Frame for a small digital dial indicator, 50,000 a year, splashed with coolant. Datum: centre of the front face, where the circuit board lies; x along the spindle, whose axis is 5 mm behind.

Stem and upper guide press into 7 H6 holes, their 8 mm shoulders at x = ±25.7; the carrier sweeps ±17 between them. The shell, 58 mm outside and 52.8 mm inside at its seal, meets the frame 3 mm behind the face over a 51 × 1 mm O-ring; its 2.2 mm screws pass at (±19.5, ±12.3). At both ends of the spindle its wall reaches down to the axis, about 14 mm wide, with the front half of a 10.5 mm boss. Board dowels, 2.5 mm: (−11.75, ±20.35). Board screws' heads, 3.2 mm wide and 1.4 mm high, stand behind the board at (±21.2, ±7.5). Back cover, 56 mm: 14 mm behind the face over 1.2 mm foam, M2 screws at 23.5 mm radius, 60° off x. Guide plate's M2 screws at (±4.5, −22) and 2 mm spring pin at (−21.2, 7.5), both 7.5 mm behind. Side pushes put 5.1 N·m on the stem's seat.

The stem's seat decides the material. It is 7 mm in diameter and bears over 6.6 mm, so 5.1 N·m gives 6 × 5,100 / (7 × 6.6²) = 100 MPa at its ends. Die-cast A380 aluminium carries that, and at this volume casting also forms the lugs and bosses.

The body is an open ring with walls of about 2 mm, thicker at the step under the shell and 1 mm inside the O-ring, so the carrier can be reached from the back. Two blocks, 11 mm wide at the front face, hold the seats. They start at x = ±18.5, which leaves the carrier 1.5 mm. Both holes are drilled, and one reaming pass brings them into line.

The board's face is machined, and the O-ring's step, 51.3 mm in diameter and 1.4 mm deep, is cut with it. Against the shell's bore that squeezes the 1 mm cord by about a quarter. Round the cover screws, lands stand 0.8 mm proud of the rear rim, so the foam closes by a third and no further. Paint is masked from the fits.

The model, in FreeCAD:

```python
"""Frame. z runs from back to front; the front face, the brief's datum, is at z = 15."""

import FreeCAD as App
import Part
from FreeCAD import Vector
from math import atan2, cos, degrees, hypot, radians, sin, sqrt, tan

CASE_R = 29
SEAM_Z, SEAM_GAP = 12, 0.2
AXIS_Z = 10
BOSS_D, BOSS_END = 10.5, 29.8  # round the spindle, half on the shell and half on the frame
BLEND_D, BLEND_X, BLEND_R = 14, 27.8, 3
TONGUE_W = 15
THROAT_D = 8.3  # inside the bosses
DRAFT = 1
CAST_DRAFT = 2
CASE_SCREW_X, CASE_SCREW_Y = 19.5, 12.3
BOARD_SCREW_X = 21.2
BOARD_SCREW_Y = 7.5
BACK_Z, FRAME_WALL, SPIGOT_R, BORE_R = 1.8, 2, 26.3, 24.6
SEAT_D, SEAT_X0, SEAT_X1, SEAT_W = 7, 18.5, 25.7, 11
LUG_Z, CASE_LUG_Z, LUG_W, LAND_D = 7.5, 6.5, 5.6, 3.4
SEAL_R = 25.65
SEAL_FLOOR_Z = 13.6
COVER_T = 1
COVER_SCREW_R, COVER_SCREW_ANGLES = 23.5, (60, 120, 240, 300)
PLATE_SCREW_X, PLATE_SCREW_Y = 4.5, -22
DOWEL_D = 2.5
DOWEL_DEPTH = 6
M2_CORE = 1.6
M2_DEPTH = 4.8
M2_DRILL_DEPTH = 6
PIN_PRESS = 0.02
BOARD_Z = 15
PIN_D = 2
ANCHOR = (-BOARD_SCREW_X, BOARD_SCREW_Y)
CASE_SCREWS = [(i * CASE_SCREW_X, k * CASE_SCREW_Y) for i in (1, -1) for k in (1, -1)]
COVER_SCREWS = [(COVER_SCREW_R * cos(radians(a)), COVER_SCREW_R * sin(radians(a))) for a in COVER_SCREW_ANGLES]
DOWELS = COVER_SCREWS[1:3]  # in the other ends of the same bosses
PLATE_SCREWS = [(i * PLATE_SCREW_X, PLATE_SCREW_Y) for i in (1, -1)]

ORIGIN = Vector(0, 0, 0)
X, Y, Z = Vector(1, 0, 0), Vector(0, 1, 0), Vector(0, 0, 1)


def lean(height, angle):
    return height * tan(radians(angle))


def turned(*profile):
    """Revolves a profile of (r, z) points about z."""
    points = [Vector(r, 0, z) for r, z in profile]
    return Part.Face(Part.makePolygon(points + points[:1])).revolve(ORIGIN, Z, 360)


def drafted_box(length, width, height, draft):
    """A box centred on the origin that narrows from z = 0 up or down to the height."""
    x, y, h = length / 2, width / 2, abs(height)
    d = lean(h, draft)
    box = Part.makeWedge(-x, 0, -y, -y + d, -x + d, x, h, y, y - d, x - d)
    return box.rotated(ORIGIN, X, 90 if height > 0 else -90)


def drafted_slot(length, width, height, draft):
    """A slot from the origin along x that narrows from z = 0 up or down to the height."""
    h = abs(height)
    r1 = width / 2
    r2 = r1 - lean(h, draft)
    middle = Part.makeWedge(0, 0, -r1, -r2, 0, length, h, r1, r2, length).rotated(ORIGIN, X, 90)
    end = Part.makeCone(r1, r2, h, ORIGIN, Z, 180)
    near = end.rotated(ORIGIN, Z, 90)
    far = end.rotated(ORIGIN, Z, -90).translated(Vector(length, 0, 0))
    slot = middle.multiFuse([near, far]).removeSplitter()
    return slot if height > 0 else slot.rotated(ORIGIN, X, 180)


def radial_slots(spots, width, z, height, length=8):
    """A boss at each spot with its tie to the wall, outlined at height z."""
    slot = drafted_slot(length, width, height, CAST_DRAFT)
    return [slot.rotated(ORIGIN, Z, degrees(atan2(y, x))).translated(Vector(x, y, z)) for x, y in spots]


def tongue(play=0.0):
    """The shell's wall reaches down to the spindle's axis at both ends of it."""
    z, high = AXIS_Z - play, TONGUE_W / 2 + play
    low = high - lean(8, 5)
    outline = [(-low, z), (low, z), (high, z + 8), (-high, z + 8), (-low, z)]
    return Part.Face(Part.makePolygon([Vector(-60, y, h) for y, h in outline])).extrude(Vector(120, 0, 0))


def half_bosses(side):
    """The front (1) or rear (-1) halves of the bosses round the spindle, blended into the case."""
    dx, dy = BOSS_END - BLEND_X, (BLEND_D - BOSS_D) / 2
    chord = hypot(dx, dy)
    sag = BLEND_R - sqrt(BLEND_R**2 - chord**2 / 4)
    mid_x = (BOSS_END + BLEND_X) / 2 - sag * dy / chord
    mid_y = (BOSS_D + BLEND_D) / 4 - sag * dx / chord

    def point(x, y):
        return Vector(x, y, AXIS_Z)

    boss_left, boss_right = point(-BOSS_END, BOSS_D / 2), point(BOSS_END, BOSS_D / 2)
    blend_left, blend_right = point(-BLEND_X, BLEND_D / 2), point(BLEND_X, BLEND_D / 2)
    edges = Part.makePolygon([boss_left, point(-BOSS_END, 0), point(BOSS_END, 0), boss_right]).Edges
    edges += [
        Part.Arc(boss_right, point(mid_x, mid_y), blend_right).toShape(),
        Part.LineSegment(blend_right, blend_left).toShape(),
        Part.Arc(blend_left, point(-mid_x, mid_y), boss_left).toShape(),
    ]
    blended = Part.Face(Part.Wire(edges)).revolve(point(0, 0), X, 360)
    block = drafted_box(2 * BOSS_END, 2 * BOSS_D, side * BOSS_D, DRAFT)
    return block.translated(point(0, 0)).common(blended)


def throat(length=BOSS_END + 1 - SEAT_X1):
    """Room for the stem's or the upper guide's shoulder, up to its seat"""
    slot = drafted_slot(8, THROAT_D, length, -DRAFT)
    return slot.rotated(ORIGIN, Y, 90).translated(Vector(SEAT_X1, 0, AXIS_Z + 8))


def head_pocket():
    """Room for a board screw's head over the spring's anchor"""
    return drafted_slot(3, 4, 4, -2 * CAST_DRAFT).translated(Vector(*ANCHOR, BOARD_Z - 2.5))


def frame_casting(stock=0.0):
    top, shoulder = BOARD_Z + stock, SEAM_Z - SEAM_GAP
    back_r = CASE_R - lean(shoulder - BACK_Z, CAST_DRAFT)
    spigot_h = top - shoulder + 2
    spigot = Part.makeCone(SPIGOT_R, SPIGOT_R - lean(spigot_h, DRAFT), spigot_h, Vector(0, 0, shoulder - 2))
    envelope = Part.makeCone(back_r, CASE_R, shoulder - BACK_Z, Vector(0, 0, BACK_Z))
    envelope = envelope.makeFillet(0.5, [e for e in envelope.Edges if e.BoundBox.ZMax < BACK_Z + 0.1])
    envelope = envelope.fuse(half_bosses(-1)).cut(tongue(SEAM_GAP)).fuse(spigot)
    seat_room = throat()
    envelope = envelope.cut([seat_room, seat_room.rotated(ORIGIN, Z, 180)])
    bore = turned(
        (0, 0),
        (back_r - FRAME_WALL + 0.2, 0),
        (back_r - FRAME_WALL, LUG_Z - 0.5),
        (BORE_R + 0.2, LUG_Z + 1.5),
        (BORE_R, top),
        (0, top),
    )
    frame = Part.makeCylinder(BOSS_END + 1, top).cut(bore)
    # Seats of the stem and the upper guide, screw lugs and the spring's anchor
    seat_z = AXIS_Z - BOSS_D / 2
    seat = drafted_box(10, SEAT_W, seat_z - top, CAST_DRAFT).translated(Vector(SEAT_X0 + 5, 0, top))
    seat = seat.makeFillet(
        4.5, [e for e in seat.Edges if e.BoundBox.ZMax < seat_z + 0.1 and e.BoundBox.XLength > 1]
    )
    frame = frame.fuse(seat).fuse(seat.mirror(ORIGIN, X))
    anchor = drafted_box(8, 8, LUG_Z - top, CAST_DRAFT).translated(Vector(ANCHOR[0] - 1.5, ANCHOR[1], top))
    frame = frame.fuse(anchor)
    for spots, z in ((PLATE_SCREWS, LUG_Z), (CASE_SCREWS, CASE_LUG_Z), (COVER_SCREWS, BACK_Z)):
        frame = frame.multiFuse(radial_slots(spots, LUG_W, top, z - top))
    frame = frame.removeSplitter().common(envelope)
    # lands that set the gasket's squeeze
    land_h = BACK_Z - COVER_T
    for x, y in COVER_SCREWS:
        land = Part.makeCone(LAND_D / 2, LAND_D / 2 - lean(land_h, CAST_DRAFT), land_h, Vector(x, y, BACK_Z), -Z)
        frame = frame.fuse(land)
    frame = frame.cut(head_pocket())
    hole_h = top - CASE_LUG_Z
    for x, y in CASE_SCREWS:
        frame = frame.cut(Part.makeCone(1.25, 1.25 + lean(hole_h, CAST_DRAFT), hole_h, Vector(x, y, top), -Z))
    return frame


frame = (
    frame_casting()
    .cut(Part.makeCylinder(SEAT_D / 2, 2 * BOSS_END, Vector(-BOSS_END, 0, AXIS_Z), X))
    .cut(turned((SEAL_R, SEAL_FLOOR_Z), (CASE_R, SEAL_FLOOR_Z), (CASE_R, BOARD_Z), (SEAL_R, BOARD_Z)))
    .cut(Part.makeCylinder(PIN_D / 2, BOARD_Z, Vector(*ANCHOR, 0)))
)
for x, y in DOWELS:
    frame = frame.cut(Part.makeCylinder((DOWEL_D - PIN_PRESS) / 2, DOWEL_DEPTH, Vector(x, y, BOARD_Z), -Z))
for spots, z, depth in ((COVER_SCREWS, COVER_T, M2_DRILL_DEPTH), (PLATE_SCREWS, LUG_Z, BOARD_Z)):  # M2
    for x, y in spots:
        frame = frame.cut(Part.makeCylinder(M2_CORE / 2, depth, Vector(x, y, z)))
        frame = frame.cut(Part.makeCylinder(1, M2_DEPTH, Vector(x, y, z)))

result = frame.removeSplitter()
Part.show(result)
```
